At the elbow of a large industrial arm, the upper arm swings between two ears of the lower arm. This part is the pivot in one ear, and also centres a lever for a spring balancer. All distances are from the ear's outer face.

- Ear: Ø65 bore, 58 deep; on R41, six M8 threads at 30°, 90° and so on, and a Ø8 dowel hole at 0°.
- Tapered roller bearing 50 × 90 × 32, from 71 to 103 inward. Its preload is set by 0.8 to 1.2 mm of shims on the ear's face.
- A lip seal for a Ø65 shaft runs from 64 to 71 inward.
- Lever: 25 thick, Ø50 bore, inner face 19 outward. It has the ear's hole pattern, and its screws reach through to the ear.
- Bearing load: 15 kN standing, 57 kN peak.
- The lever must keep its angle under 2.8 kN at 390 mm.
- 300 a year.

A stepped round part with a ground seat is a turning job, in 42CrMo4 for the peak load. From the bearing's middle to the step at its outer end is 16 mm, so the Ø50 section bends under 57 × 16 = 912 N m, about 74 MPa. At the ear's inner face the Ø65 section sees about 61 MPa.

The bearing seat is ground to Ø50.02. The stem behind it is Ø64.94, to slide into the ear and run under the seal.

The Ø102 flange is 18 thick. With 1 mm of shims it brings the lever to its 19 mm. A Ø49.94 spigot, 12 long, centres the lever. Six 9 mm holes let the long screws clamp lever, flange and shims to the ear together, and a reamed 8 mm hole takes the dowel that fixes the lever's angle.

The model, in CadQuery:

```python
"""Balancer shaft. z runs outward along the elbow's axis, from the middle of the arm; the ear's outer face is at z = 178."""

import cadquery as cq

LEAD = 1  # lead-in chamfer
PLAY = 0.06  # off a spigot's diameter
FIT = 0.02
SHIM = 1  # picked from 0.8 to 1.2, to set a pair of tapered roller bearings
CLEAR = {4: 4.5, 5: 5.5, 6: 6.6, 8: 9, 10: 11, 12: 13.5, 16: 17.5}

EAR_FACE, SHAFT_D, SHAFT_SCREWS = 178, 65, 41
PIN_D = 50
PIN_R = (PIN_D + FIT) / 2
ELBOW_BEARING = 75
SHAFT_FLANGE = EAR_FACE + SHIM
SHAFT_R = (SHAFT_D - PLAY) / 2
SHAFT_STEM = [
    (0, ELBOW_BEARING),
    (PIN_R - LEAD, ELBOW_BEARING),
    (PIN_R, ELBOW_BEARING + LEAD),
    (PIN_R, ELBOW_BEARING + 32),
    (SHAFT_R - LEAD, ELBOW_BEARING + 32),
    (SHAFT_R, ELBOW_BEARING + 32 + LEAD),
    (SHAFT_R, SHAFT_FLANGE),
    (51, SHAFT_FLANGE),
]
LEVER_FACE = 197

pilot = (PIN_D - PLAY) / 2
profile = [
    *SHAFT_STEM,
    (51, LEVER_FACE - 0.5),
    (51 - 0.5, LEVER_FACE),
    (pilot, LEVER_FACE),
    (pilot, LEVER_FACE + 12 - LEAD),
    (pilot - LEAD, LEVER_FACE + 12),
    (0, LEVER_FACE + 12),
]
part = cq.Workplane("XZ").polyline(profile).close().revolve(360, (0, 0, 0), (0, 1, 0))

# flange screws and dowel
lever_face = cq.Workplane("XY", origin=(0, 0, LEVER_FACE))
depth = LEVER_FACE - SHAFT_FLANGE + 2
part = part.copyWorkplane(lever_face).polarArray(SHAFT_SCREWS, 30, 360, 6).hole(CLEAR[8], depth)
part = part.copyWorkplane(lever_face).pushPoints([(SHAFT_SCREWS, 0)]).hole(8, depth)

result = part
```
